- Lower half of a connection box on a crane motor, with 400 V inside; must not feed a flame.
- Datum: front end x 0, middle y 0, seam z 0. Box 80 long, 70 × 45 in section.
- Base below, at z −22.5: two 3.5 mm screws from inside at (34, ±14.5); leads rise through 15 × 16 at x 33.
- Plug in front: shoulder at x 9, its 42 × 20 back reaches inward; 2.9 mm screw along x at y 0, z −16.4.
- Lid at x 80: 2.9 mm screws at y ±24.5, z −16.4.
- Circuit board 30 × 56 centred at x 64, underside z −12.5; 2.9 mm screws at (64, 2) and (53, 24).
- Upper half: 3.5 mm screws from above at (44, ±26).
- Rain, knocks; 3,000 a year.

Screws arrive here along two axes, and most need a boss, so I mould the shell in flame-retardant PA6-GF30 with 3 mm walls. Those that bite here are tapping screws in moulded pilots, which saves inserts.

Both ends stay open, because plug and lid close them. A slide at each end forms the pilots that lie along x; everything else draws straight up from the seam, with 1.5° on the outer walls. A 2.5 mm bulkhead at x 9 stops the plug's shoulder and is cut away for its back, so a push on the plug goes into the shell and not into the screw.

The board stands 7 mm above the floor, on two screw posts and two plain rests, which leaves room for solder tails. The pilots for the upper half end 2.5 mm short of the outside, so they let no water in. Lips 1.5 mm high along both long walls locate the other half.

CAD program (build123d, mm):

```python
"""Lower shell."""

from math import radians, tan
from build123d import *

CORE_DRAFT = 2
CAP_WALL, MOULD_DRAFT = 2.5, 1
FOOT_SCREW_AT = 287
FOOT_SCREW_Y = 14.5
WINDOW_AT, WINDOW_L, WINDOW_W = 286, 15, 16
BOX_AT, BOX_L, BOX_W, BOX_H, BOX_R, BOX_DRAFT = 253, 80, 70, 45, 5.5, 1.5
BOX_WALL, BOX_RIB = 3, 1.8
LAP_W, LAP_H, LAP_PLAY = 1.3, 1.5, 0.2  # a lip along the seam locates the shells
BOX_FLOOR = BOX_H / 2 - BOX_WALL
BULKHEAD_X, BULKHEAD_T = 9, 2.5
TOP_SCREW_X, TOP_SCREW_Y, NOTCH_W, NOTCH_DEPTH = 44, 26, 11, 2.5
END_SCREW_Z = 16.4
LID_SCREW_Y = 24.5
END_BOSS_L = 12
END_PILOT = 10.5
SMALL_SCREW, LARGE_SCREW = (2.3, 3.2, 6.2), (2.8, 3.9, 7.6)
BOARD_X = 64
BOARD_POST = 7
BOARD_PILOT = 8.5
BOARD_HOLES, BOARD_RESTS = [(0, 2), (-11, 24)], [(-2, -26), (11, 6)]
PLUG_BACK_W = 42
PLUG_BACK_H = 20


def lean(height, angle):
    return height * tan(radians(angle))


def drafted(sketch, z0, z1, angle, edge=0):
    """A sketch raised from z0 to z1, narrowing by the draft angle, its far edge rounded."""
    way = (0, 0, 1 if z1 > z0 else -1)
    with BuildPart() as block:
        extrude(Pos(0, 0, z0) * sketch, abs(z1 - z0), dir=way)
        if angle:
            draft(block.faces() - block.faces().filter_by(Plane.XY), Plane((0, 0, z0), z_dir=way), angle)
        if edge:
            fillet(block.edges().filter_by_position(Axis.Z, z1 - 0.01, z1 + 0.01), edge)
    return block.part


def disc(d, at=(0, 0)):
    with BuildSketch() as face:
        with Locations(at):
            Circle(d / 2)
    return face.sketch


def plate(length, width, radius, at=(0, 0)):
    with BuildSketch() as face:
        with Locations(at):
            RectangleRounded(length, width, radius)
    return face.sketch


WINDOW = (WINDOW_AT - BOX_AT, 0)
FOOT_SCREWS = [(FOOT_SCREW_AT - BOX_AT, side * FOOT_SCREW_Y) for side in (1, -1)]
TOP_SCREWS = [(TOP_SCREW_X, side * TOP_SCREW_Y) for side in (1, -1)]
BOARD_SCREWS = [(BOARD_X + x, y) for x, y in BOARD_HOLES]
BOARD_Z = BOARD_POST - BOX_FLOOR


def trough(width, height, radius, x0, x1, side):
    """One half of the box's section, drafted from the seam, from x0 to x1; side is 1 above the seam and -1 below."""
    narrow = width / 2 - lean(height, BOX_DRAFT)
    with BuildPart() as half:
        with BuildSketch(Plane.YZ.offset(x0)) as outline:
            Polygon((-width / 2, 0), (width / 2, 0), (narrow, side * height), (-narrow, side * height), align=None)
            fillet([v for v in outline.vertices() if abs(v.Y) > 1], radius)
        extrude(amount=x1 - x0, dir=(1, 0, 0))
    return half.part


def end_boss(x0, x1, y, side):
    """A boss for a screw along x, which stands on a shell's floor."""
    r, height = SMALL_SCREW[2] / 2, BOX_FLOOR + 1 - END_SCREW_Z + SMALL_SCREW[2] / 2
    with BuildPart() as boss:
        add(drafted(plate(x1 - x0, 2 * r + 0.3, 0.5, ((x0 + x1) / 2, y)), side * (BOX_FLOOR + 1), side * (BOX_FLOOR + 1 - height), MOULD_DRAFT))
    return boss.part


def laps(play=0.0):
    """The lips that stand up from the inside of the lower shell's long walls."""
    width = 2 * (LAP_W + play)
    with BuildPart() as lips:
        for y in (BOX_W / 2 - BOX_WALL, BOX_WALL - BOX_W / 2):
            add(drafted(plate(BOX_L + 4, width, 0.3, (BOX_L / 2 + BULKHEAD_X + 2 - play, y)), 0, LAP_H + play, CORE_DRAFT))
        Box(BOX_L, BOX_W, BOX_H, align=(Align.MIN, Align.CENTER, Align.CENTER), mode=Mode.INTERSECT)
        Box(3 * BOX_L, BOX_W - 2 * BOX_WALL - 2 * play, BOX_H, mode=Mode.SUBTRACT)
    return lips.part


def notch_outline(x, y, grow=0.0):
    """The notch in which the head of a shell screw lies; it is open to the side."""
    with BuildSketch() as notch:
        with Locations((x, y * (1 + NOTCH_W / 2 / TOP_SCREW_Y))):
            SlotCenterToCenter(NOTCH_W, NOTCH_W + 2 * grow, rotation=90)
    return notch.sketch


def shell_room(side):
    """The inside of a shell, round its bulkhead and bosses, with the holes along z."""
    pilot, hole, boss = LARGE_SCREW
    floor = side * BOX_FLOOR
    with BuildPart() as room:
        add(trough(BOX_W - 2 * BOX_WALL, BOX_FLOOR, BOX_R - BOX_WALL, 0, BOX_L, side))
        with BuildPart(mode=Mode.SUBTRACT):
            with BuildSketch(Plane.XZ):
                Polygon((BULKHEAD_X + 0.2, 0), (BULKHEAD_X + BULKHEAD_T - 0.2, 0), (BULKHEAD_X + BULKHEAD_T, floor), (BULKHEAD_X, floor), align=None)
            extrude(amount=BOX_W / 2, both=True)
            add(trough(PLUG_BACK_W + 1, PLUG_BACK_H / 2 + 0.2, 1, 0, BOX_L, side), mode=Mode.SUBTRACT)
        add(end_boss(BULKHEAD_X + 1, BULKHEAD_X + END_BOSS_L, 0, side), mode=Mode.SUBTRACT)
        for y in (LID_SCREW_Y, -LID_SCREW_Y):
            add(end_boss(BOX_L - END_BOSS_L, BOX_L + 1, y, side), mode=Mode.SUBTRACT)
        for x, y in TOP_SCREWS:
            add(drafted(disc(boss + 0.6, (x, y)), floor, 0, MOULD_DRAFT), mode=Mode.SUBTRACT)
            add(drafted(plate(BOX_RIB + 0.4, BOX_W / 2 - TOP_SCREW_Y, 0.3, (x, y / abs(y) * (BOX_W / 2 + TOP_SCREW_Y) / 2)), floor, side, MOULD_DRAFT), mode=Mode.SUBTRACT)
            if side > 0:
                add(drafted(notch_outline(x, y, CAP_WALL), floor + 1, floor - NOTCH_DEPTH, MOULD_DRAFT), mode=Mode.SUBTRACT)
                add(drafted(disc(hole + 0.4, (x, y)), 0, BOX_H / 2 - NOTCH_DEPTH, MOULD_DRAFT / 2))
            else:
                add(drafted(disc(pilot + 0.2, (x, y)), 0, floor - 0.5, MOULD_DRAFT / 2))
        if side > 0:
            add(laps(LAP_PLAY))
        else:
            for place in BOARD_SCREWS:
                add(drafted(disc(SMALL_SCREW[2] + 0.2, place), floor, BOARD_Z, MOULD_DRAFT), mode=Mode.SUBTRACT)
                add(drafted(disc(SMALL_SCREW[0] + 0.1, place), BOARD_Z, BOARD_Z - BOARD_PILOT, MOULD_DRAFT / 2))
            for x, y in BOARD_RESTS:
                add(drafted(disc(BOX_WALL, (BOARD_X + x, y)), floor, BOARD_Z, MOULD_DRAFT), mode=Mode.SUBTRACT)
            extrude(Pos(0, 0, floor) * plate(WINDOW_L, WINDOW_W, 3, WINDOW), -BOX_WALL)
            for place in FOOT_SCREWS:
                extrude(Pos(0, 0, floor) * disc(hole, place), -BOX_WALL)
    return room.part


def end_pilots(side):
    """The pilots along x in a shell: one for the plug, two for the lid."""
    with BuildPart() as front:
        add(Plane.YZ * drafted(disc(SMALL_SCREW[0] + 0.25, (0, side * END_SCREW_Z)), 0, BULKHEAD_X + END_PILOT, MOULD_DRAFT / 2))
    with BuildPart() as rear:
        for y in (LID_SCREW_Y, -LID_SCREW_Y):
            add(Plane.YZ * drafted(disc(SMALL_SCREW[0] + 0.1, (y, side * END_SCREW_Z)), BOX_L, BOX_L - END_PILOT, MOULD_DRAFT / 2))
    return front.part, rear.part


side = -1

with BuildPart() as half:
    add(trough(BOX_W, BOX_H / 2, BOX_R, 0, BOX_L, side))
    add(shell_room(side), mode=Mode.SUBTRACT)
    add(end_pilots(side), mode=Mode.SUBTRACT)
    if side > 0:
        for place in TOP_SCREWS:
            add(drafted(notch_outline(*place), BOX_H / 2, BOX_H / 2 - NOTCH_DEPTH, MOULD_DRAFT), mode=Mode.SUBTRACT)
    else:
        add(laps())

result = half.part
```
